Seal the top of a long duct wall to a suspended ceiling. The wall is drawn up by its ceiling rods until its top edge is 14 to 17 mm below the ceiling, and the ceiling may be 2 mm out of flat within that range.

The top edge is 30 mm deep and 2,434 mm long. It has a slot centred 7.5 mm from the outer face: mouth 6.4 mm, lips 2 mm, 11 mm wide inside, 8 mm deep. The seal is pushed in by hand and stays put when the wall is lowered. The end walls' seals butt against its inner side at the corners.

Pressure across it is 25 Pa, in air of up to 46 °C. The ceiling tiles are light, so it must press softly. Quantity: 1,000 a year.

To press softly over several millimetres, the seal should be hollow. I use a D-shaped bulb of flame-retardant EPDM, extruded and cut to length.

The bulb is 20 mm high when free, so the ceiling squeezes it by 3 to 6 mm. It is 30 mm wide and covers the wall's whole top edge. The wall of the bulb is 1.2 mm; its force on the tiles is still to be measured.

A barbed dart under the bulb sits off centre, in line with the slot. Its 5.8 mm stem passes the mouth, and barbs 8 mm across hold behind the lips. A 3 mm bore lets the dart fold as it goes in.

The bulb's rounded shoulder leaves a small opening where an end seal butts against it. At 25 Pa I accept that leak for the sake of a straight cut.

CAD program (OpenSCAD, mm):

```openscad
// Side top seal, drawn upside down: z = 0 is the wall's top edge, the bulb hangs below it and the dart points up. y runs inward from the wall's outer face.

$fn = 96;

LENGTH = 2438;
DEPTH = 30;
WALL = 2;
SLOT_OPEN = 6.4;
SLOT_WIDE = 11;
EDGE_SLOT = WALL + SLOT_WIDE / 2; // from the wall's outer face to the middle of the slot that holds the seal
SHEET = 2;
SIDE = LENGTH / 2 - SHEET; // half the length of the wall's top edge
// free; the nuts on the rods squeeze it 3 to 6 against the ceiling
BULB_W = DEPTH;
BULB_H = 20;
BULB_WALL = 1.2;
BARB = 0.8;
BARB_FLAT = 0.4;
// push-in foot
DART_STEM = 5.8;
DART_NECK = WALL + 0.3;
DART_W = SLOT_OPEN + 2 * BARB;
DART_TIP = 2;
DART_H = 6.5;
DART_BORE = 3;
eps = 0.01;

// An outline that is symmetric about x = 0, from its right half.
function both_sides(half) =
    concat(half, [for (i = [len(half) - 1 : -1 : 0]) [-half[i][0], half[i][1]]]);

// A barbed foot, hollow so that it folds through the slot's mouth.
module dart() {
    translate([EDGE_SLOT, 0])
        difference() {
            polygon(both_sides([
                [DART_STEM / 2, -eps], // sunk into the bulb's wall
                [DART_STEM / 2, DART_NECK],
                [DART_W / 2, DART_NECK],
                [DART_W / 2, DART_NECK + BARB_FLAT],
                [DART_TIP / 2, DART_H]
            ]));
            translate([0, DART_H / 2])
                circle(d = DART_BORE);
        }
}

// A solid D below z = 0, its outline set in by inset.
module bulb(inset = 0) {
    shoulder = BULB_W / 2 - BULB_H; // where the straight sides meet the arc
    r = BULB_W / 2 - inset;
    polygon(concat(
        [[inset, -inset]],
        [for (i = [0 : $fn / 2])
            let (a = 180 + i * 360 / $fn)
            [BULB_W / 2 + r * cos(a), shoulder + r * sin(a)]],
        [[BULB_W - inset, -inset]]
    ));
}

length = 2 * SIDE;

rotate([90, 0, 90])
    linear_extrude(height = length, center = true)
        union() {
            difference() {
                bulb();
                bulb(BULB_WALL);
            }
            dart();
        }
```
